Two stepper motors adjust the capacitors of an RF matching network, and this part holds both motors off a partition, in line with the shafts that come through it.
- Motors: size 17, 0.32 kg each, 54 mm long, on parallel axes 66 mm apart at one height. Mounting faces are 63 mm from the partition; pilot 22 mm, M3 on a 31 mm square.
- Partition: four M4 threads, 92 mm along the row of motors and 77 mm in height. Their centre is level with the axes, 32 mm from the first axis towards the second.
- Couplings, 25 mm across, turn between motors and partition. They accept 1.9 mm of offset and 3 degrees.
- On each axis, two set screws at 28.5 and 48 mm from the partition are tightened from below with a key.
- A cable block leaves 47 mm above the axes.
- Torque 0.4 N m per motor.
- 400 brackets a year.

One bracket for both motors keeps their spacing in a single laser-cut blank, where two would each add their own error. I bend it from 2 mm 5052 aluminium into a hat: a plate for the motors, two webs and two feet. Four bends add up to some error in height and angle, and the couplings absorb it; I estimate 1.3 mm at worst against their 1.9 mm, still to be measured.

The webs stand 56 mm apart inside, so the 25 mm couplings turn freely. The lower one has four 6.6 mm holes in line with the set screws; without them the key could not reach the couplings once the bracket is on.

The feet end 43.5 mm from the axes, under the cable block's 47 mm. Their screws lie 8.5 mm outside the webs, so a 9 mm washer clears the bend.

The load is small. The motors weigh 2 x 0.32 x 9.81 = 6.3 N, about 90 mm from the partition, which pulls on one pair of screws with 6.3 x 90/77 = 7.4 N. The pilot holes are 22.4 mm.

The part in CadQuery (millimetres):

```python
"""Motor bracket.

The origin is the lower left front corner of the network's box, with z upward. The partition's face
is at x = 205, and the motors' axes run along x at y = 102 and 168, z = 53.
"""

import cadquery as cq

CLEAR = {3: 3.4, 4: 4.5, 6: 6.6}
PLAY = 0.2
W = 204
T = 2
WALL_X, WALL_T = 201, 8
WALL_RF, WALL_DRIVE = WALL_X - WALL_T / 2, WALL_X + WALL_T / 2
AXIS_Z, TUNE_Y, LOAD_Y, MOTOR_X = 53, W / 2, 168, 268
CAP_TIP = 41.5
MOTOR_HOLES = 31
PILOT_D = 22
MOTOR_TIP = 20
ENGAGE = 10
GRUB_AT = 5
COUPLING_X = WALL_RF + CAP_TIP - ENGAGE
HAT_Y, HAT_L, HAT_WEB, HAT_FOOT, HAT_SCREWS = 134, 112, 29, 43.5, (92, 77)


def corners(a, b=None, at=(0, 0)):
    return [(at[0] + i * a / 2, at[1] + j * (b or a) / 2) for j in (1, -1) for i in (-1, 1)]


def holes(plane, origin, points, d):
    """Cutters through one thickness of the sheet."""
    return cq.Workplane(plane, origin=origin).pushPoints(points).circle(d / 2).extrude(T)


MOTORS = [(y, AXIS_Z) for y in (TUNE_Y, LOAD_Y)]
MOTOR_SEATS = [p for at in MOTORS for p in corners(MOTOR_HOLES, at=at)]
HAT_SEATS = corners(*HAT_SCREWS, at=(HAT_Y, AXIS_Z))
GRUB_SEATS = [(x, y) for x in (COUPLING_X + GRUB_AT, MOTOR_X - MOTOR_TIP + ENGAGE - GRUB_AT)
              for y in (TUNE_Y, LOAD_Y)]

# A strip of sheet with square bends
wall, top = WALL_DRIVE, MOTOR_X
inner, outer = HAT_WEB - T / 2, HAT_WEB + T / 2
line = [
    (wall, -HAT_FOOT), (wall + T, -HAT_FOOT), (wall + T, -outer), (top, -outer),
    (top, outer), (wall + T, outer), (wall + T, HAT_FOOT), (wall, HAT_FOOT),
    (wall, inner), (top - T, inner), (top - T, -inner), (wall, -inner),
]
bracket = (
    cq.Workplane("XZ", origin=(0, HAT_Y + HAT_L / 2, AXIS_Z))
    .polyline(line)
    .close()
    .extrude(HAT_L)
)
for x, z, r in [(top, outer, 2 * T), (top - T, inner, T), (wall, inner, 2 * T), (wall + T, outer, T)]:
    for side in (-1, 1):
        bend = cq.selectors.NearestToPointSelector((x, HAT_Y, AXIS_Z + side * z))
        bracket = bracket.edges(bend).fillet(r)

result = (
    bracket
    .cut(holes("YZ", (top - T, 0, 0), MOTORS, PILOT_D + 2 * PLAY))
    .cut(holes("YZ", (top - T, 0, 0), MOTOR_SEATS, CLEAR[3]))
    .cut(holes("YZ", (wall, 0, 0), HAT_SEATS, CLEAR[4]))
    .cut(holes("XY", (0, 0, AXIS_Z - outer), GRUB_SEATS, CLEAR[6]))  # for the set screws' key
)
```
